This is the left flank of a 300 kg slope mower; 300 a year. Datum: a point on the ground, x rearward, z up, depths inboard from the outer face.

Inside, a drive unit (160 N m peak) has a 60 mm nose at x 298, z 292, and M10 bolts at 45 degrees on a 96 circle round it and at x 256 and 340, z 380. Deck pivots with 17.9 mm spigots sit at x -351 and 51, z 328, 1.1 kN each; a gas spring post's 9.9 mm spigot at x -5, z 328. Square 40 mm cross tubes butt at (210, 313), (440, 300) and (316, 160). A front member, top at z 350, has a flange reaching 40 back from x -552.

Outside, 6 mm webs carry the track beam by tabs from z 212 to 232 at x -170, 152, 210 and 296.

The deck's skids pass 16 inboard, crank bosses 51. Everything is welded except the drive.

One plate has to locate the drive, the deck pivots and the track beam, so I cut it from a single 5 mm S235 blank by laser. The drive's torque puts at most about 550 N on one bolt, 11 MPa of bearing pressure in 5 mm.

The long top edge needs stiffness, so it is folded inboard into a 35 mm flange. That leaves 16 mm to the crank bosses. The flange starts at x -511, just behind the front member's own flange, and ends at x 122, where the plate rises beside the drive.

The pivot holes end 3 mm below the bend and the gas spring post's hole 7 mm, all nearer than two thicknesses. Cut flat, they would be pulled out of shape in folding, so all three are drilled afterwards. Slots of 6.4 x 20.4 mm take the webs' tabs and set them for welding. The lower front edge slopes up from z 138 to 287. There is also a 152 x 50 window above the drive's bolts, and two spare 11 mm holes near the front.

CAD program (CadQuery, mm):

```python
"""Left side. The chassis side, with its outer face on y = 0."""

import math
import cadquery as cq

CLEAR = {4: 4.5, 5: 5.5, 6: 6.6, 8: 9, 10: 11, 12: 13, 20: 20.5}  # clearance holes
SIDE_T = 5
SIDE_FLANGE = 35
FRONT_X, CHASSIS_TOP, LIP_Z, BELLY_Z = -552, 350, 287, 138
TOWER_X, TOWER_TOP = 127, 502
TOWER = [(TOWER_X, 423), (223, TOWER_TOP), (333, TOWER_TOP), (427, 429), (440, 397)]
HEEL = [(470, 330), (470, 175), (433, BELLY_Z)]
CHIN = [(-330, BELLY_Z), (-493, LIP_Z), (FRONT_X, LIP_Z)]
WINDOW_AT, WINDOW = (282, 421), (152, 50)
SPARE_HOLES = [(-462, 282), (-367, 283)]
FRONT_FLANGE = 40
CROSS_AT = [(210, 313), (440, 300), (316, 160)]  # the low one keeps the tracks from splaying
BRACKET_T = 6
BRACKET_X = (-170, 152, 296)
BRACKET_TAB = (212, 232)
GUSSET_X = CROSS_AT[0][0]
SPROCKET_AT = (298, 292)
MOTOR_RISE = 150
NOSE_D = 60
REDUCER_PCD = 96
PIVOT_X = (-351, 51)
PIVOT_Z = 328
EYE_PIN_D = 10
BOSS_SPIGOT = 18
GAS_FOOT = (-5, 328)


def polar(radius, degrees):
    return radius * math.cos(math.radians(degrees)), radius * math.sin(math.radians(degrees))


def ring_of(diameter, count=4, start=45):
    return [polar(diameter / 2, start + k * 360 / count) for k in range(count)]


REDUCER_BOLTS = [*ring_of(REDUCER_PCD), (-42, MOTOR_RISE - 62), (42, MOTOR_RISE - 62)]

flange_from, below_bend = FRONT_X + FRONT_FLANGE + 1, CHASSIS_TOP - 2 * SIDE_T
outline = [
    (FRONT_X, CHASSIS_TOP - 1), (flange_from - SIDE_T, CHASSIS_TOP - 1),
    (flange_from - SIDE_T, below_bend - 3), (flange_from, below_bend - 3), (flange_from, below_bend),
    (TOWER_X - SIDE_T, below_bend), (TOWER_X - SIDE_T, below_bend - 3), (TOWER_X, below_bend - 3),
    *TOWER, *HEEL, *CHIN,
]
reducer_bolts = [(SPROCKET_AT[0] + x, SPROCKET_AT[1] + z) for x, z in REDUCER_BOLTS]

window = (
    cq.Workplane("XZ")
    .center(*WINDOW_AT)
    .rect(*WINDOW)
    .extrude(-SIDE_T)
    .edges("|Y")
    .fillet(22)
)

side = (
    cq.Workplane("XZ")
    .polyline(outline)
    .close()
    .pushPoints([SPROCKET_AT])
    .circle(NOSE_D / 2 + 0.2)
    .pushPoints([*reducer_bolts, *SPARE_HOLES])
    .circle(CLEAR[10] / 2)
    .pushPoints([(x, PIVOT_Z) for x in PIVOT_X])
    .circle(BOSS_SPIGOT / 2)
    .pushPoints([GAS_FOOT])  # plug welded and ground flush
    .circle(EYE_PIN_D / 2)
    .pushPoints([(x, sum(BRACKET_TAB) / 2) for x in (*BRACKET_X, GUSSET_X)])
    .rect(BRACKET_T + 0.4, BRACKET_TAB[1] - BRACKET_TAB[0] + 0.4)
    .extrude(-SIDE_T)
    .cut(window)
)

flange = (
    cq.Workplane("YZ", origin=(flange_from, 0, 0))
    .moveTo(0, below_bend - 2)
    .lineTo(0, below_bend)
    .tangentArcPoint((2 * SIDE_T, CHASSIS_TOP), relative=False)
    .lineTo(SIDE_FLANGE, CHASSIS_TOP)
    .lineTo(SIDE_FLANGE, CHASSIS_TOP - SIDE_T)
    .lineTo(2 * SIDE_T, CHASSIS_TOP - SIDE_T)
    .tangentArcPoint((SIDE_T, below_bend), relative=False)
    .lineTo(SIDE_T, below_bend - 2)
    .close()
    .extrude(TOWER_X - SIDE_T - flange_from)
)

result = side.union(flange)
```
